Two drawers sit side by side in a chest, and this upright stands between them at the front. It has two jobs: to prop the rail above on the rail below, and to close the view through the 3 mm gap between the drawer fronts, which also land on it when shut.

The rails are 177 mm apart. Measure back from their front edges. On the centreline, each rail presents two 8 mm dowels, 12 and 38 mm back, standing out by up to 23 mm. The drawer boxes leave a space 29 mm wide, centred on the same line, and must never rub.

With all drawers open and a child on the top one, up to 1,300 N comes down through it. The front edge can be seen when a drawer is open. We build 4,000 of these positions a year in heated bedrooms' furniture.

I make this a maple post, 18 mm thick, 50 mm deep and 177 mm high, cut to length, bored and painted. The grain runs upright, so its height hardly changes with damp.

At 18 mm it leaves 5.5 mm to the drawer box on each side. It also gives each drawer front 7.5 mm to land on beside the 3 mm gap.

The 50 mm depth takes both dowels, with the rear one 12 mm from the back edge, the same as the front one from the front. Each end has two 8 mm holes, 25 mm deep, which leaves 2 mm beyond the longest dowel so that the shoulders close first. The load then bears on wood: 1,300 N over about 800 mm² is 1.6 MPa, which the rails can take across their grain.

The model, in FreeCAD:

```python
"""Divider. The rails' front edges lie at y = 26 (SETBACK), and the lower rail's top at z = 0."""

import FreeCAD as App
import Part
from FreeCAD import Vector

HEIGHT, TOP_T = 835, 22
CASE_TOP = HEIGHT - TOP_T
RAIL_T, ROW_PITCH, FIRST_LEVEL, SETBACK = 18, 195, 218, 26
DIVIDER_T = 18
DIVIDER_D = 50
DOWEL_D = 8
DOWEL_DEPTH = 25
DOWEL_YS = (38, 64)
LEVELS = [FIRST_LEVEL + row * ROW_PITCH for row in range(3)]
TOP_RAIL_Z = CASE_TOP - RAIL_T
RAIL_ZS = [z - RAIL_T for z in LEVELS] + [TOP_RAIL_Z]
DIVIDER_HS = [above - level for level, above in zip(LEVELS, RAIL_ZS[1:])]
row = 0

divider = Part.makeBox(
    DIVIDER_T, DIVIDER_D, DIVIDER_HS[row], Vector(-DIVIDER_T / 2, SETBACK, 0)
)
for z in (0, DIVIDER_HS[row]):
    for y in DOWEL_YS:
        dowel = Part.makeCylinder(
            DOWEL_D / 2, 2 * DOWEL_DEPTH, Vector(0, y, z - DOWEL_DEPTH)
        )
        divider = divider.cut(dowel)

result = divider
Part.show(result)
```
